A strap draws a jumping boot shut over the instep. Seen in the strap's own plane, from a datum on the boot's middle line, a buckle seat lies 34 mm to the outer side, its face turned 22 degrees to the front. The far end's 4 mm rivet lies 41 mm to the inner side and 19 mm back, on a face turned 14 degrees to the front. Between them the padded instep stands 10 mm forward. In the buckle the strap runs over a ridge 4.2 mm above the seat and through a passage 16 mm wide, from 4 to 7.8 mm above the seat. There a sprung pawl, 22 mm behind the seat's datum, catches it from above. It must hold 100 N, adjust by at least 40 mm, and slide in easily by a child's hand. Outdoor use; 40,000 a year.

Flexible round the foot but firm enough for a pawl to hold: TPU of 64 Shore D, injection moulded. It is moulded on edge, already curved as it is worn, so it lies over the instep without being forced.

The band is 15.3 × 1.8 mm, which gives 0.7 mm of side play in the passage and 100 / 27.5 = 3.6 MPa in tension. Teeth 1.2 mm high bring it to 3 mm, against 3.8 mm of height. Sixteen of them at 3.5 mm pitch give 52 mm of adjustment. Each has a slope toward the free end, over which the pawl clicks, and a steep face toward the rivet, which it catches. At 100 N that face bears 100 / (14.3 × 1.2) = 6 MPa.

Round the 4.1 mm rivet hole the strap thickens to a 3 mm eye, so the rivet bears on it with 8 MPa. Both ends are round, and the free end finds its way in.

The part in FreeCAD (millimetres):

```python
"""Instep strap."""

import math

import FreeCAD as App
import Part
from FreeCAD import Vector

RIDGE_X = 4.8
NOSE_X = -22
STRAP_W, STRAP_T, STRAP_Z, TOOTH_H, TOOTH_PITCH, EYE_T = 15.3, 1.8, 5.1, 1.2, 3.5, 3
INSTEP_STRAP = dict(
    seat=App.Placement(Vector(-0.5, 0, 34), App.Rotation(Vector(0, 1, 0), 22)),
    over=[(14, 18, 24), (14, -23, 22)],
    anchor=App.Placement(Vector(-19, 0, -41), App.Rotation(Vector(0, 1, 0), 166)),
    tail=61,
    teeth=7,
)


def placed(shape, placement):
    shape = shape.copy()
    shape.Placement = placement
    return shape


def strap(seat, over, anchor, tail, teeth):  # TPU, 64 Shore D, built about its rivet; moulded to the curve that it is worn in
    def on(place, x, z):
        return place.multVec(Vector(x, 0, z))

    seat, plane = anchor.inverse() * seat, anchor.inverse()
    points = [
        on(seat, -tail, STRAP_Z - 0.2 * (tail - 40)),
        on(seat, -40, STRAP_Z),
        on(seat, RIDGE_X + 3, STRAP_Z),
        *[on(plane, x, z) for x, z, _ in over],
        Vector(-16, 0, STRAP_T / 2),
        Vector(STRAP_W / 2, 0, STRAP_T / 2),
    ]
    radii = [90, 6, *[r for _, _, r in over], 20]

    # straight runs joined by tangent arcs
    edges = []
    start = points[0]
    for before, corner, after, radius in zip(points, points[1:], points[2:], radii):
        u, v = (corner - before).normalize(), (after - corner).normalize()
        half = u.getAngle(v) / 2
        trim = radius * math.tan(half)
        a, b = corner - u * trim, corner + v * trim
        middle = corner + (v - u).normalize() * (radius / math.cos(half) - radius)
        edges.append(Part.LineSegment(start, a).toShape())
        edges.append(Part.Arc(a, middle, b).toShape())
        start = b
    edges.append(Part.LineSegment(start, points[-1]).toShape())
    path = Part.Wire(edges)

    def frame(s):
        for edge in edges:
            if s <= edge.Length:
                break
            s -= edge.Length
        t = edge.getParameterByLength(s)
        tangent = edge.tangentAt(t)
        normal = tangent.cross(Vector(0, 1, 0))
        return App.Placement(edge.valueAt(t), App.Rotation(tangent, Vector(0, 1, 0), normal, "XYZ"))

    # distance along the path to the pawl's nose, past the first bend
    first, second = points[1] - points[0], on(seat, NOSE_X, STRAP_Z) - points[1]
    turn = first.getAngle(second)
    caught = first.Length + second.Length - radii[0] * (2 * math.tan(turn / 2) - turn)
    top = STRAP_T / 2 + TOOTH_H

    tooth_w = STRAP_W - 1
    outline = [
        (0.7 - TOOTH_PITCH, 0),
        (0, 0),
        (0, top),
        (-0.6, top),
        (0.7 - TOOTH_PITCH, STRAP_T / 2 - 0.1),
        (0.7 - TOOTH_PITCH, 0),
    ]
    tooth = Part.Face(Part.makePolygon([Vector(x, -tooth_w / 2, z) for x, z in outline]))
    tooth = tooth.extrude(Vector(0, tooth_w, 0))

    y, z = STRAP_W / 2, STRAP_T / 2
    corners = [(-y, -z), (y, -z), (y, z), (-y, z), (-y, -z)]
    profile = Part.makePolygon([frame(0).multVec(Vector(0, y, z)) for y, z in corners])
    part = path.makePipeShell([profile], True, False)
    part = part.multiFuse([
        placed(tooth, frame(caught + k * TOOTH_PITCH))
        for k in range(-int((caught - 7) / TOOTH_PITCH), teeth)
    ])

    # round ends
    end = Part.makeBox(10, 20, 8, Vector(-10, -10, -4))
    end = end.cut(Part.makeCylinder(STRAP_W / 2 + 0.2, 10, Vector(0, 0, -5)))
    part = part.cut(placed(end, frame(0) * App.Placement(Vector(STRAP_W / 2, 0, 0), App.Rotation())))
    part = part.cut(end.rotated(Vector(0, 0, 0), Vector(0, 0, 1), 180))

    part = part.fuse(Part.makeCylinder(STRAP_W / 2 - 1, EYE_T))  # a thick eye for the rivet
    return part.cut(Part.makeCylinder(2.05, 8, Vector(0, 0, -4))).removeSplitter()


result = strap(**INSTEP_STRAP)
Part.show(result)
```
